One body, 200 a year, holds the glass of a laser interferometer head in line, on a deck that ends 47.5 mm behind the nose face. Both beams run 18 mm above the deck and 7 mm either side of centre: the outgoing one through an 11.46 mm lens barrel (15 mm rim 11.5 to 14.5 mm back, M12 x 0.5 thread to 22.5 mm, end at 29.5 mm, moving 1 mm each way) and an 11.46 mm polariser cell at 41 to 59 mm, which throws an unwanted beam toward the return side at 53.5 mm; the return through an 8 mm lens into two rows of 5 mm cubes, 26 to 42 mm back, 7 and 16 mm off centre. A photodiode board over the cubes needs, with its switches, 6 mm below a roof 31.5 mm above the deck; the 6 kV tube begins at 66 mm.

All this glass sits in one block of 6061, milled and anodised black. A single 11.5 mm bore runs right through it, 0.04 mm larger than barrel and cell, so both lenses share an axis. Its first 9 mm are threaded for focusing, and an M3 set screw from the side clamps each holder.

A 4 mm cross hole meets the cell where the unwanted beam leaves. It ends blind about 7 mm beyond the bore, and the black end swallows the light. Its open end admits a pin to turn the cell.

The cubes stand on a floor 18 - 2.5 = 15.5 mm up, which centres them on the beam. Each row seats against the rear wall and one side wall, with the corners drilled out so that square glass fits.

The height is 31.5 - 6 = 25.5 mm, so the board closes the pocket as a lid and its switches reach the roof. The block ends 57.5 mm back, 8.5 mm from the tube. The cell stands out 1.5 mm behind it, so the smallest gap to the tube is 66 - 59 = 7 mm.

The model, in FreeCAD:

```python
"""Optics block.

The solid's origin lies on the deck, at the head's centre, in the block's front face, 15.5 mm behind the nose face; x runs forward and z up.
OPTICS_X, BARREL_X and CELL_X count from the nose face; HEAD_Z, DECK_Z and BEAM_Z count from the underside of the whole product.
"""

import FreeCAD as App
import Part
from FreeCAD import Vector

PITCH = {2.5: 0.45, 3: 0.5, 4: 0.7, 5: 0.8, 8: 1.25, 9.525: 1.5875, 10: 1.5}
TAP_DEPTH = 7
HEAD_Z = 27
DECK_T = 10
DECK_Z = HEAD_Z + DECK_T
BEAM_Y, BEAM_Z = 7, 55  # the beam leaves at +y and returns at -y
PORT_D = 7
PANE_D = 8
BOND = 0.1
BOARD_R = 2
CUBE, WAVE_T = 5, 1
NEST_R, RELIEF_D, RELIEF_IN = 2.1, 3.2, 1  # cemented rows of cubes lie in the relieved corners of a nest
OPTICS_X, OPTICS_L, OPTICS_Y, OPTICS_H = -15.5, 42, (-23, 18), 25.5
AXIS_H = BEAM_Z - DECK_Z
BRANCH_Y, SPLITTER_X = (-BEAM_Y, -16), -13
ANALYSER_X = SPLITTER_X - CUBE - WAVE_T
RECEIVER = (-29, -20.5, -8, -2, 3.5)
RECEIVER_NEST = (ANALYSER_X - 1.5 * CUBE, BRANCH_Y[1] - CUBE / 2, RECEIVER[2], BRANCH_Y[0] + CUBE / 2)
OPTICS_SCREWS = [(-26.5, -14), (-26.5, 10), (-8, -2)]
SIGNAL_HOLES = [(-4, -18.5), (-33, -6)]
BARREL_D, BARREL_LOCKS = 11.5, (-11.5, -30.5)
BARREL_X = -11.5
LENS_SINK = 2
FOCUS_D = 12
FOCUS_TAP = 9
LENS_SPACING = 43.5  # between the flat faces: collimated, with cube and wave plate in the path
CELL_L = 18
CELL_ROOM = (7.3, 15)
CELL_X, CELL_CUBE = BARREL_X - 2 * LENS_SINK - LENS_SPACING + CELL_L, CELL_ROOM[1] - CUBE / 2
TRAP_D = 4
TRAP_DEPTH = 24
TRAP_X = CELL_X - CELL_CUBE - OPTICS_X


def reliefs(nest):
    """Drilled holes that clear the two rear corners of a nest."""
    return [(nest[0] + RELIEF_IN, nest[1] + RELIEF_IN), (nest[0] + RELIEF_IN, nest[3] - RELIEF_IN)]


OPTICS = (-OPTICS_L, OPTICS_Y[0], 0, OPTICS_Y[1], BOARD_R)


def prism(oblong, z, amount):
    """An upright block from (x0, y0, x1, y1, radius of the corners)."""
    x0, y0, x1, y1, r = oblong
    box = Part.makeBox(x1 - x0, y1 - y0, amount, Vector(x0, y0, z))
    return box.makeFillet(r, [e for e in box.Edges if e.BoundBox.ZLength > amount / 2])


def holes(places, way, d, depth):
    """Flat-bottomed holes that start at the places and go that way."""
    return [Part.makeCylinder(d / 2, depth, Vector(*p), way) for p in places]


def tapped(places, way, d, depth=TAP_DEPTH):
    """Blind threads, drilled three pitches deeper."""
    return holes(places, way, d, depth) + holes(places, way, d - PITCH[d], depth + 3 * PITCH[d])


def at_z(places, z):
    return [(x, y, z) for x, y in places]


UP = Vector(0, 0, 1)
DOWN = Vector(0, 0, -1)
REAR = Vector(-1, 0, 0)
NEAR = Vector(0, -1, 0)
FAR = Vector(0, 1, 0)

floor = AXIS_H - CUBE / 2
part = prism(OPTICS, 0, OPTICS_H)

cuts = [
    prism(RECEIVER, AXIS_H, OPTICS_H),
    prism((*RECEIVER_NEST, NEST_R), floor, OPTICS_H),
]
cuts += holes(at_z(reliefs(RECEIVER_NEST), floor), UP, RELIEF_D, OPTICS_H)
cuts += holes([(0, BEAM_Y, AXIS_H)], REAR, BARREL_D, OPTICS_L)
cuts += holes([(0, BEAM_Y, AXIS_H)], REAR, FOCUS_D, FOCUS_TAP)
cuts += holes([(0, -BEAM_Y, AXIS_H)], REAR, PORT_D, 2 - RECEIVER[2])
cuts += holes([(0, -BEAM_Y, AXIS_H)], REAR, PANE_D + BOND, LENS_SINK)
cuts += holes([(x, BEAM_Y, AXIS_H) for x in BARREL_LOCKS], FAR, 3, OPTICS_Y[1])
cuts += holes([(TRAP_X, OPTICS_Y[1], AXIS_H)], NEAR, TRAP_D, TRAP_DEPTH)  # its black end swallows the unwanted mode
cuts += tapped(at_z(OPTICS_SCREWS, 0), UP, 3)
cuts += tapped(at_z(SIGNAL_HOLES, OPTICS_H), DOWN, 3)

for tool in cuts:
    part = part.cut(tool)

result = part.removeSplitter()
Part.show(result)
```
